On the hollow wrist spindle of an underwater gripper, two 17 mm bearings and the 1.5 mm hub of a magnetic encoder ring are held against a shoulder, and this part must clamp them and stay tight while the wrist reverses. The spindle offers an M17 × 0.5 thread behind the ring; taking the ring's rear face as zero, a small pinion begins at 3.0 mm, and a sensor sits 11.3 mm from the axis over the first 2.1 mm. Sea thrust of 940 N goes into the shoulder and not into this part, the space is greased and dry, and 200 are wanted each year.

Sea thrust bypasses this nut and leaves mainly the clamp to hold, so room decides its shape. I make it 2.5 mm thick, which clears the pinion by 0.5 mm and still gives about four full turns of thread once the ends are chamfered.

A hexagon of 19 mm across flats takes a standard socket. Its corners would reach 21.9 mm, so they are turned down to 21.5 mm and pass 0.55 mm under the sensor. Slots for a hook spanner would need no more room, but would need a special tool.

It is turned in stainless 303. The steel cuts cleanly for a fine thread and needs no plating, and being barely magnetic it disturbs the encoder ring less than carbon steel would. There's no room for a second nut or a tab washer, so threadlocker keeps it from backing off. The ends have 0.15 mm chamfers.

The part in CadQuery (millimetres):

```python
"""Locknut."""

import cadquery as cq

FINE_EDGE = 0.15
BEARING_BORE = 17
LOCKNUT_D = 21.5
LOCKNUT_AF = 19
LOCKNUT_L = 2.5

hexagon = (
    cq.Workplane("XY")
    .polygon(6, LOCKNUT_AF, circumscribed=True)  # takes a 19 mm socket
    .extrude(LOCKNUT_L)
    .rotate((0, 0, 0), (0, 0, 1), 30)
)

nut = (
    cq.Workplane("XY")
    .circle(LOCKNUT_D / 2)
    .circle(BEARING_BORE / 2)
    .extrude(LOCKNUT_L)
    .edges("%CIRCLE")
    .chamfer(FINE_EDGE)
    .intersect(hexagon)
)

result = nut
```
